In each pole of a breaker, 40,000 poles a year, 700 A must pass from the upper terminal to the fixed contact through a conductor that also helps to throw the contacts open in a 100 kA fault and leads the arc away. Taking the M12 terminal bolt's axis on the front of its platform as datum, the platform ends 31 mm below and has two 4.2 mm screws 24.5 mm below and 13 mm to each side, and a 50 mm bar end or a lug lies on top. The contact, 32 x 14 mm, is centred 78 mm below with its back 5 mm in front, its fingers run down to a pivot 183 mm below, the rearmost arc plate starts 59.5 mm below and 8.5 mm in front, and the chamber is 57 mm wide, narrowed to 51.2 mm by ledges from 35 to 65 mm below, with its floor 20 mm behind; a steel U with legs 43.5 mm apart embraces the contact, and its web and a prop need 15 mm behind the conductor.

Fault current in the fingers flows down from the contact. If the current beneath them flows up, the two repel and the contacts fly open. So I fold the strap into a loop: from the terminal it drops to the chamber's floor, runs down past the contact, turns, and comes back up underneath it.

The strip is copper, 50 x 5 mm, which carries 700 / 250 = 2.8 A/mm². Round the contact it necks to 40 mm, or 3.5 A/mm², to pass between the legs of the steel U. The loop leaves 15 mm inside for the U's web and the prop. Beyond the contact the end runs on as an arc runner until it lies 3.5 mm behind the rearmost arc plate.

A progressive die pierces, notches and folds the strap, with inner bend radii of 5 mm, equal to the thickness. The two screw holes lie only 4.5 mm from a bend, which would distort them, so they are drilled afterwards. The strap is silvered once the contact is brazed on.

The part in build123d (millimetres):

```python
"""Line strap. Looped back, so that a fault current repels the fingers; its end is the arc runner.

x runs across the pole, y up from the breaker's middle, z forward from the back of the case.
The terminal bolt's axis meets the front of its platform at (0, 151, 28).
"""

from build123d import *

SIDES = (-1, 1)
FLOOR = 8
BODY_END = 164
COPPER, STRAP_W, NECK_W, PAD = 5, 50, 40, 28
PAD_TOP = PAD + COPPER
BOLT_U, STRAP_SCREW_X, STRAP_SCREW_U = 151, 13, 126.5
BOLT_HOLE = 13
LINER_U = (62.5, 83)
CUT = Mode.SUBTRACT


def span(size, inset=0):
    low, high = sorted(size) if isinstance(size, tuple) else (-size, size)
    return low + inset, high - inset


def patch(xs, ys, mode=Mode.ADD, at=(0,)):
    (x0, x1), (y0, y1) = span(xs), span(ys)
    with Locations(*[(x + x0, y0) for x in at]):
        Rectangle(x1 - x0, y1 - y0, align=Align.MIN, mode=mode)


def discs(diameter, points, mode=Mode.ADD):
    with Locations(*points):
        Circle(diameter / 2, mode=mode)


def bore(diameter, points, d0, d1, plane=Plane.XY, mode=CUT):
    with BuildSketch(plane.offset(d0), mode=Mode.PRIVATE) as plan:
        discs(diameter, points)
    extrude(plan.sketch, d1 - d0, mode=mode)


def strip(middle_line, thickness, radius, plane, half_width):
    """Bent strip, with the inner radius of its bends."""
    with BuildSketch(plane, mode=Mode.PRIVATE) as section:
        with BuildLine():
            FilletPolyline(*middle_line, radius=radius + thickness / 2)
        trace(line_width=thickness)
    extrude(section.sketch, half_width, both=True)


def strap_screws(e):
    return [(s * STRAP_SCREW_X, e * STRAP_SCREW_U) for s in SIDES]


def terminal_holes(e, drilled=True):
    """The pad takes an M12 lug or, by its first hole, a DIN 43673 bar end 50 wide."""
    bore(BOLT_HOLE, [(0, e * BOLT_U)], PAD, PAD_TOP)
    if drilled:
        bore(5, strap_screws(e), PAD, PAD_TOP)


def neck(width, us, low):
    with BuildSketch(Plane.XY.offset(low), mode=Mode.PRIVATE) as sides:
        patch(5, us, at=[s * (width / 2 + 5) for s in SIDES])
        fillet(sides.vertices(), 3)
    extrude(sides.sketch, PAD_TOP - low, mode=CUT)


drilled = True

high, low = PAD + COPPER / 2, FLOOR + COPPER / 2
with BuildPart() as strap:
    strip([(BODY_END, high), (112, high), (112, low), (54.5, low), (54.5, high), (104, high)], COPPER, COPPER, Plane.YZ, STRAP_W / 2)
    neck(NECK_W, (40, LINER_U[1] + 3), FLOOR)
    neck(NECK_W, (60, 108), PAD)
    terminal_holes(1, drilled)

result = strap.part
```
